We need the screw that holds a die-cast end cap to an aluminium cylinder barrel, four at each end, 80,000 a year. It has a second job: a mounting foot is screwed to its head by an M4 screw, which needs at least 8 mm of thread.

Measured from the seat under the head: the counterbore is 4.5 mm deep and narrows from 10.4 mm at its mouth to 9.6 mm at the seat, and the head must not stand out of it. The clearance hole is 6.3 mm. The barrel's M5 × 0.8 thread starts 20.5 mm down and is 14 mm deep. Air at 8 bar pulls each screw with about 100 N, and cushioning peaks with about 300 N. It is tightened to 4 N m. Indoor use, some damp.

The M4 thread inside decides the shape. In a plain 5 mm shank it would leave only 7 mm² of steel. I make the shank 6 mm, which leaves π/4 × (6² − 4²) = 15.7 mm², more than the 14.2 mm² stress area of the M5 thread below.

The head is 9 mm across and 4.3 mm high, so it sits 0.2 mm under the cap's face. Its socket is 5 mm across flats, wide enough for the M4 screw to pass, and 3.2 mm deep; 9.3 mm of M4 thread remain below it.

The screw is 32 mm long under the head and reaches 11.5 mm into the barrel, more than twice its diameter, as soft aluminium needs. At 4 N m it clamps with roughly 4,000 / (0.2 × 5) = 4 kN, far above the pull of the air. It is cold-headed with its socket, thread-rolled, drilled and tapped, hardened to 8.8 and zinc-plated.

The model, in CadQuery:

```python
"""Cap screw. Its M4 thread inside takes the screw of a mounting foot."""

import math
import cadquery as cq

M4_D, M4_DRILL = 4, 3.3
M5_D, M5_PITCH = 5, 0.8
HEAD_D, HEAD_H, SHANK_D, SHANK_L, SCREW_L, SCREW_THREAD = 9, 4.3, 6, 14, 32, 15
SOCKET_AF, SOCKET_DEPTH, FOOT_TAP, FOOT_DRILL = 5, 3.2, 12.5, 15
SCREW_NECK, SCREW_TIP, HEAD_R = 1.5, 0.6, 0.5
ROLLING_D = M5_D - 0.65 * M5_PITCH

blank = ROLLING_D / 2
profile = [
    (0, HEAD_H),
    (HEAD_D / 2, HEAD_H),
    (HEAD_D / 2, 0),
    (SHANK_D / 2, 0),
    (SHANK_D / 2, -SHANK_L),
    (blank, -SHANK_L - SCREW_NECK),
    (blank, SCREW_THREAD - SCREW_L),
    (M5_D / 2, SCREW_THREAD - SCREW_L),
    (M5_D / 2, -SCREW_L),
    (0, -SCREW_L),
]
screw = (
    cq.Workplane("XZ")
    .polyline(profile)
    .close()
    .revolve(360, (0, 0, 0), (0, 1, 0))
    .faces(">Z").edges().fillet(HEAD_R)
    .faces("<Z").edges().chamfer(SCREW_TIP)
)

# hex socket
screw = (
    screw.faces(">Z")
    .workplane(origin=(0, 0, HEAD_H))
    .polygon(6, SOCKET_AF / math.cos(math.pi / 6))
    .cutBlind(-SOCKET_DEPTH)
)

# tapped hole
screw = (
    screw.faces(">Z")
    .workplane(origin=(0, 0, HEAD_H))
    .hole(M4_DRILL, FOOT_DRILL)
    .faces(">Z")
    .workplane(origin=(0, 0, HEAD_H))
    .hole(M4_D, FOOT_TAP)
)

result = screw
```
